Grease creeps out along the tooth gaps of an actuator's shaft, under the front bearing's inner ring. Please close that path with one small part.

The shaft has 17 teeth of module 1, 20°, each 0.08 mm thinner than standard, with roots at 14.5 mm and tips ground to 17.012 mm. Datum is the inner ring's outer face: 17 mm bore with a 0.8 mm chamfer, 26.5 mm outside. A hub slides on over the shaft and seats metal to metal on that face. Round the shaft the hub has a recess, 22.5 mm across and 1.2 mm deep, open to the ring.

Ring, hub and shaft turn together, so nothing rubs. Range 5 to 82 °C; 1,500 a year.

A round ring would bridge the tooth gaps and leave them open, so the seal has a toothed bore that fills them. Nitrile stands the grease, and compression moulding gives the tooth form without cutting. The mould parts at the face that lies in the hub.

The disc is 1.5 mm thick. The hub's recess leaves 1.2 mm, which squeezes it by a fifth between hub and inner ring.

The outside is 21 mm. That reaches 1.2 mm beyond the ring's chamfer all round, enough to seal on the flat face, and leaves 0.75 mm in the recess for the squeezed rubber to spread.

The bore is 0.1 mm tight on roots, flanks and tips, so it grips the shaft before the hub goes on.

The part in build123d (millimetres):

```python
"""Spline seal. Fills the tooth gaps outside the front bearing; the hub squeezes it by a fifth against the inner ring.

The face at z = 0 lies in the hub; the one at z = 1.5 bears on the inner ring.
"""

from math import acos, cos, pi, radians, sin, tan
from build123d import *

MODULE, TEETH = 1, 17
PRESSURE_ANGLE, BACKLASH = 20, 0.08  # off the thickness of the shaft's teeth
PITCH_R, TOOTH_PITCH = MODULE * TEETH / 2, pi * MODULE
ROOT_R = PITCH_R - 1.25 * MODULE
BEARING_BORE = 17
SPLINE_SEAL_D, SPLINE_SEAL_T, SPLINE_SEAL_GRIP = 21, 1.5, 0.1
JOURNAL_D = BEARING_BORE + 0.012  # m5
UP = (Align.CENTER, Align.CENTER, Align.MIN)


def polar(r, angle):
    return r * cos(angle), r * sin(angle)


def flank(r, play=0):
    """Half the angle that a shaft tooth takes up at radius r; radial below the base circle."""
    alpha = radians(PRESSURE_ANGLE)
    at = acos(min(PITCH_R * cos(alpha) / r, 1))
    return (TOOTH_PITCH / 2 - BACKLASH + 2 * play) / (2 * PITCH_R) + tan(alpha) - alpha - tan(at) + at


def flank_radii(inner, outer):
    base = PITCH_R * cos(radians(PRESSURE_ANGLE))
    return inner, base, (base + outer) / 2, outer


def toothed(inner, outer, play=0):
    """The shaft's section between two radii, with a gap on the x axis."""
    upper = [polar(r, flank(r, play)) for r in flank_radii(inner - 0.5, outer)]
    lower = [(x, -y) for x, y in upper]
    with BuildSketch(mode=Mode.PRIVATE) as tooth:
        with BuildLine():
            Polyline(lower[1], lower[0], upper[0], upper[1])
            ThreePointArc(*upper[1:])
            ThreePointArc(upper[3], (outer, 0), lower[3])
            ThreePointArc(*lower[:0:-1])
        make_face()
    with BuildSketch(mode=Mode.PRIVATE) as section:
        Circle(inner)
        with PolarLocations(0, TEETH, start_angle=180 / TEETH):
            add(tooth.sketch)
    return section.sketch


teeth = toothed(ROOT_R - SPLINE_SEAL_GRIP, JOURNAL_D / 2 - SPLINE_SEAL_GRIP, -SPLINE_SEAL_GRIP)
with BuildPart() as seal:
    Cylinder(SPLINE_SEAL_D / 2, SPLINE_SEAL_T, align=UP)
    extrude(teeth, SPLINE_SEAL_T, dir=(0, 0, 1), mode=Mode.SUBTRACT)

result = seal.part
```
